- Barrel of an adjustable pump: guides the plunger's sleeve and carries the dose collar.
- Datum: shoulder of the pump's body, with an M46 × 1.5 thread, 10 mm high, above it, timed so that this part's front ends over the spout when screwed home. An M3 screw pins the joint from behind at 5.5 mm.
- Sleeve: 39.6 mm across, must not turn. Its 43.8 mm foot, 3 mm high, moves from 16.5 to 66.5 mm. Foot slots: 4.4 mm wide at 90° and 300°, 2.8 mm at 120° (spout at 270°).
- Collar: turns 300° in 7.5° steps. Its ring, 51.4 mm in bore, hooks under this part at 149.5 mm; above that the collar is 53.3 mm in bore. Inside hangs a scale drum, up to 46.5 mm across, with ticks from 135.5 to 144.5 mm, read above the spout. A finger below it, down to 116.5 mm, must be stopped at 90°.
- Detent: six R1.2 noses at 24.9 mm radius press down on this part's top, at 153.5 mm, with an estimated 5.2 N when climbing. Torque 0.1 to 0.3 N·m.
- 100 N pull, 1.5 N·m on the collar.
- Splashes, 121 °C steam. 10,000 yearly.

The collar hooks under a rim at the top, 53 mm across. The collar's ring catches 0.8 mm of it, 131 mm², so a 100 N pull gives 0.8 MPa.

The rim's top has 48 notches, one for each 7.5°. Their 110° flanks meet, so there is no land to rest on between two doses. With friction of 0.15 the torque is 5.2 × (24.9 tan 43.5° + 26.1 × 0.15), about 0.14 N·m.

Two ribs inside guide the sleeve with 0.2 mm of play at their foot, and a key with parallel flanks stops it turning. At full lift the key is still 1.3 mm deep in the foot. The rib at 90° is taller and ends the collar's turn: 1.5 N·m at about 22 mm is 68 N, spread over 18 mm of height.

PP is moulded round a long core. The bore therefore narrows by 1 in 100 downward, while two jaws keep the outside straight at 51 mm. The wall grows from 2 to 3.4 mm. A 20 × 9.5 mm window with an index mark shows the scale. The lock screw's hole is drilled.

CAD program (build123d, mm):

```python
"""Housing. z = 0 is the shoulder of the pump's body; the heights among the constants (_Z, _TOP) count from 71.5 mm below it."""

from math import radians, tan
from build123d import *

DRAFT, SLOPE = 0.57, 0.01  # of deep walls, in degrees and as 1 in 100
WALL = 2
RIM_FLAT = 0.3
UP = (Align.CENTER, Align.CENTER, Align.MIN)
LOCK_L = 8
LOCK_HOLE = 3.1
LOCK_Z = 77
BODY_Z = 26
BODY_H = 45.5
HOUSING_THREAD = 46
HOUSING_THREAD_H = 10
HOUSING_R, RIM_Z, RIM_R, RIM_T = 25.5, 225, 26.5, 4
SIGHT_W, SIGHT_Z, SIGHT_H = 20, 209.5, 9.5
GUIDES, GUIDE_W, KEY_W, GUIDE_R, GUIDE_TOP, END_RIB_TOP = (90, 300), 4, 2.4, 20, 142, 206
NOTCH_DEPTH, NOTCH_ANGLE = 1.25, 110  # the notches' flanks meet, and leave no land for the collar to rest on between them
STEPS = 41
STEP_ANGLE = 7.5
TICK_W = 0.6
TICK_DEPTH = 0.3
DETENT_R = 24.9
HOUSING_Z = BODY_Z + BODY_H
LEDGE_Z = HOUSING_Z + HOUSING_THREAD_H + 1
DIAL_TURN = (STEPS - 1) * STEP_ANGLE
STOP_ANGLE = GUIDES[0] + (360 - DIAL_TURN) / 2


def outline(points, plane=Plane.XZ):
    """A closed outline; a point of four numbers ends an arc that passes through its last two."""
    with BuildSketch(plane) as sketch:
        with BuildLine():
            for start, end in zip(points, points[1:] + points[:1]):
                ThreePointArc(start[:2], end[2:], end[:2]) if len(end) == 4 else Line(start[:2], end)
        make_face()
    return sketch.sketch


def vee(depth, angle, length):
    """A radial V across the housing's rim, its edge at the origin."""
    half = depth * tan(radians(angle / 2))
    return Solid.extrude(outline([(0, 0), (half, depth), (-half, depth)], Plane.YZ.offset(-length / 2)).face(), (length, 0, 0))


def housing_moulding():
    top, ledge, guide = (z - HOUSING_Z for z in (RIM_Z, LEDGE_Z, GUIDE_TOP))
    thread, mouth = HOUSING_THREAD / 2, HOUSING_R - WALL
    with BuildPart() as housing:
        revolve(outline([(thread, 0), (HOUSING_R - 0.5, 0), (HOUSING_R, 0.5), (HOUSING_R, top - RIM_T), (RIM_R, top - RIM_T), (RIM_R, top), (mouth, top),
                         (mouth - (top - ledge) * SLOPE, ledge), (thread, ledge)]))
        for angle, z in zip(GUIDES, (END_RIB_TOP, GUIDE_TOP)):  # the tall rib also ends the collar's turn
            with BuildSketch(Plane.XY.offset(ledge)):
                with PolarLocations(GUIDE_R, 1, angle):
                    Rectangle(HOUSING_R - WALL / 4 - GUIDE_R, GUIDE_W, align=(Align.MIN, Align.CENTER))
            extrude(amount=z - LEDGE_Z, taper=DRAFT)
        key = outline([(GUIDE_R, ledge), (mouth, ledge), (mouth, guide), (GUIDE_R + (guide - ledge) * SLOPE, guide)], Plane.XZ.rotated((0, 0, STOP_ANGLE)))
        extrude(key, KEY_W / 2, both=True)  # its parallel flanks keep the sleeve from turning, at any height
        with Locations((0, 0, top - NOTCH_DEPTH)):
            with PolarLocations(DETENT_R, round(360 / STEP_ANGLE)):
                add(vee(NOTCH_DEPTH + 0.5, NOTCH_ANGLE, 2 * WALL), mode=Mode.SUBTRACT)
        with Locations((0, -HOUSING_R, SIGHT_Z - HOUSING_Z)):
            Box(SIGHT_W, HOUSING_R, SIGHT_H, align=UP, mode=Mode.SUBTRACT)
            Box(TICK_W, 2 * TICK_DEPTH, 4, mode=Mode.SUBTRACT)  # index mark
        split(bisect_by=Plane.YZ.offset(RIM_R - RIM_FLAT), keep=Keep.BOTTOM)
    return housing.part


with BuildPart() as housing:
    add(housing_moulding())
    with Locations((0, HOUSING_R, LOCK_Z - HOUSING_Z)):  # for the lock screw
        Cylinder(LOCK_HOLE / 2, LOCK_L, rotation=(90, 0, 0), mode=Mode.SUBTRACT)

result = housing.part
```
